A slotted aluminium profile, 40 × 40 mm, carries air hoses along the top of a robot's elbow and has to be fixed there. Take x along the profile, y across from the profile's side face, and z up from the elbow's flat roof, in mm.

The profile lies on the roof, its side face at y 0. Three M6 through-bolts cross it at x 45, 100 and 155, z 20, with their heads on our side. The roof has two M8 threads at x 60 and 150, y 24. With hoses and valves the profile weighs about 5 kg, centred near x 390, and the arm shakes it with up to 2 g on top of its weight, in any direction. The roof is flat and free from x 25 to 205 and out to y 80. All screws must be reachable with the profile in place. 400 a year.

Two flat faces at right angles are all that is needed, so this is a length of standard angle, 38.1 × 38.1 × 4.76 mm in 6061-T6, sawn to 140 mm and drilled. A die or a bent part would gain nothing.

One leg lies on the roof with two 9 mm holes, the other stands against the profile with three 6.6 mm holes. The length covers the outer bolts with 15 mm to each end.

5 kg at 3 g is about 147 N. Centred 290 mm ahead of the middle bolt, it loads the front bolt with 147 / 3 + 147 × 290 / 110 = about 440 N. Pulled sideways, that acts 15 mm above the lower leg; spread over some 50 mm of it, the stress is about 35 MPa, low for 6061. Pulled off the roof, it acts at the profile's middle, 44 mm from the line of the M8 screws: 440 × 44 = 19.4 N m, or about 100 MPa over the same 50 mm. 6061-T6 yields at 240 MPa, so the leg holds.

Access settles the rest. The M8 heads sit about 13 mm clear of the upright leg, and their tops are about 2 mm lower than the M6 heads, so a key reaches the M6 straight over them.

The part in CadQuery (millimetres):

```python
"""Guide angle. It is built with its heel on z, which runs along the profile from the brief's x 30; its x is the brief's y, and its y the brief's z.
The constants are in the elbow's own frame, where the roof is at z 352 and the profile's side face at y -2."""

import cadquery as cq

CLEARANCE = {3: 3.4, 4: 4.5, 5: 5.5, 6: 6.6, 8: 9, 10: 11, 12: 13.5, 16: 17.5, 20: 22}

BOX_TOP = 352
PROFILE = 40
GUIDE_Y = -22
GUIDE_Z, ANGLE, ANGLE_T, ANGLE_X = BOX_TOP + PROFILE / 2, 38.1, 4.76, (30, 170)
GUIDE_SIDE = GUIDE_Y + PROFILE / 2
ANGLE_SCREWS = [(x, GUIDE_SIDE + 24) for x in (60, 150)]
GUIDE_SCREWS = [(x, GUIDE_Z) for x in (45, 100, 155)]

angle = (
    cq.Workplane("XY")
    .polyline([(0, 0), (ANGLE, 0), (ANGLE, ANGLE_T), (ANGLE_T, ANGLE_T), (ANGLE_T, ANGLE), (0, ANGLE)])
    .close()
    .extrude(ANGLE_X[1] - ANGLE_X[0])
)

# M8 clearance holes in the leg on the roof
angle_holes = (
    cq.Workplane("XZ")
    .pushPoints([(y - GUIDE_SIDE, x - ANGLE_X[0]) for x, y in ANGLE_SCREWS])
    .circle(CLEARANCE[8] / 2)
    .extrude(-ANGLE_T)
)

# M6 clearance holes in the leg on the profile's side
guide_holes = (
    cq.Workplane("YZ")
    .pushPoints([(z - BOX_TOP, x - ANGLE_X[0]) for x, z in GUIDE_SCREWS])
    .circle(CLEARANCE[6] / 2)
    .extrude(ANGLE_T)
)

result = angle.cut(angle_holes).cut(guide_holes)
```
